- Job: keep the arc and live metal off the side of a magnet inside a DC switch.
- Datum: the magnet's axis and its mid-length.
- Magnet: 6 mm diameter, 10 mm long.
- An insulating plate 1.2 mm thick surrounds each end of the magnet, flush with its end face. The side between the plates is bare.
- A steel arc runner bends round the magnet, its nearest face 5.1 mm from the axis. It is live whenever the line terminal is.
- No mechanical load; the plates hold the part in place.
- Brief arc heat, ambient -25 to +60 °C, flame-retardant.
- Volume: 1,000,000 a year.

The bare length between the end plates is 10 - 2 × 1.2 = 7.6 mm, and a plain tube covers it. Nothing has to fasten it, because the plates trap it on the magnet. A tube of the full 7.6 mm would fill the gap with no end play, and one moulded slightly long would hold the plates apart. So it is 7.4 mm long, which leaves 0.2 mm for the tolerances of tube and plates. The slit that stays open at its ends is far narrower than the arc.

The bore is 6.1 mm, which slides over the 6 mm magnet. The outside is 8.4 mm. That gives a wall of 1.15 mm at one end, which the draft thins to 1.02 mm at the other, and leaves 0.9 mm to the runner. A thicker wall would use up that gap.

Glass-filled, flame-retardant PA6 is moulded along the tube's axis with 0.5° of draft. The part has no other features.

The model, in OpenSCAD:

```openscad
// Magnet sleeve.

$fn = 96;

DRAFT = 0.5;
PLAY = 0.1;
WALL = 1.2;
MAGNET_D = 6;
MAGNET_L = 10;
SLEEVE_D = 8.4;

length = MAGNET_L - 2 * WALL - 2 * PLAY;  // with end play between the plates

// Ring from z = start to end; its wall narrows that way by the draft angle, inside and out.
module drafted_ring(outer_d, inner_d, start, end, angle = DRAFT) {
    inset = (end - start) * tan(angle);
    rotate_extrude()
        polygon([
            [inner_d / 2, start],
            [outer_d / 2, start],
            [outer_d / 2 - inset, end],
            [inner_d / 2 + inset, end]
        ]);
}

rotate([90, 0, 90])
    drafted_ring(SLEEVE_D, MAGNET_D + PLAY, -length / 2, length / 2);
```
